Datum: top face of the tank's top plate, on the guide's axis.
- Guides the thumb lever's stem and houses its return spring, while keeping petrol out of both.
- Stem: 3.3 mm across; its end is 12.3 mm below datum at rest and 16.8 mm pressed.
- Spring: 3 mm across, standing on a floor 29.5 mm below datum.
- A 4.4 mm collar on the stem must be stopped 4.2 mm above datum.
- Plate: 0.6 mm thick, hole 4.6 mm; the guide goes in from below.
- Room under the plate: 9 mm across, down to 31.2 mm below datum.
- Loads: a lasting tilt of 73 N mm, 660 N mm if the action is blocked, and 60 N down on the stop.
- The shop can't draw long, thin tubes.
- 200,000 a year.

With drawing ruled out, I turn the guide in one piece from 8 mm C360 brass bar, closed at the bottom so that no extra joint can leak. A 4.5 mm sleeve passes up through the plate and stands 4.2 mm proud as the collar's stop.

The tilt decides the fixing. A flange 8 mm across and 1 mm thick is soldered under the plate. Its ring has a section modulus of about 45 mm3, so the lasting 73 N mm puts 1.6 MPa in the solder and a blocked action 15 MPa.

The bore is drilled 3.3 mm, the last 2 mm with a flat-ended drill, to a 0.8 mm floor; an ordinary 118° point is 1 mm long and would break through. This gives the spring 0.3 mm of play. The upper 22 mm is reamed to 3.4 mm for the stem, whose end never goes deeper than 21 mm from the top. The barrel is 4.2 mm across, leaving a 0.4 mm wall. Overall length is 34.5 mm.

The model, in CadQuery:

```python
"""Plunger guide, drawn upward from its closed end, which is 30.3 mm below the datum."""

import cadquery as cq

PLATE_T = 0.6
EDGE = 0.2
GUIDE_D = 4.5
GUIDE_H = 4.2
GUIDE_L, BARREL_D, GUIDE_FLOOR = 34.5, 4.2, 0.8  # the closed barrel hangs in the tank
FLANGE_D, FLANGE_T, SLEEVE_L = 8, 1, GUIDE_H + PLATE_T  # the flange is soldered under the top plate, and takes the stem's tilting moment
GUIDE_BORE, GUIDE_DRILL, GUIDE_REAM_L = 3.4, 3.3, 22

guide = (
    cq.Workplane("XY")
    .circle(BARREL_D / 2)
    .extrude(GUIDE_L - SLEEVE_L)
    .faces(">Z")
    .workplane()
    .circle(GUIDE_D / 2)
    .extrude(SLEEVE_L)
    .faces(">Z")
    .workplane(offset=-SLEEVE_L)
    .circle(FLANGE_D / 2)
    .extrude(-FLANGE_T)
    .faces(">Z")
    .edges()
    .chamfer(EDGE)
    .faces(">Z")
    .workplane()
    .cboreHole(GUIDE_DRILL, GUIDE_BORE, GUIDE_REAM_L, GUIDE_L - GUIDE_FLOOR)
)

result = guide
```
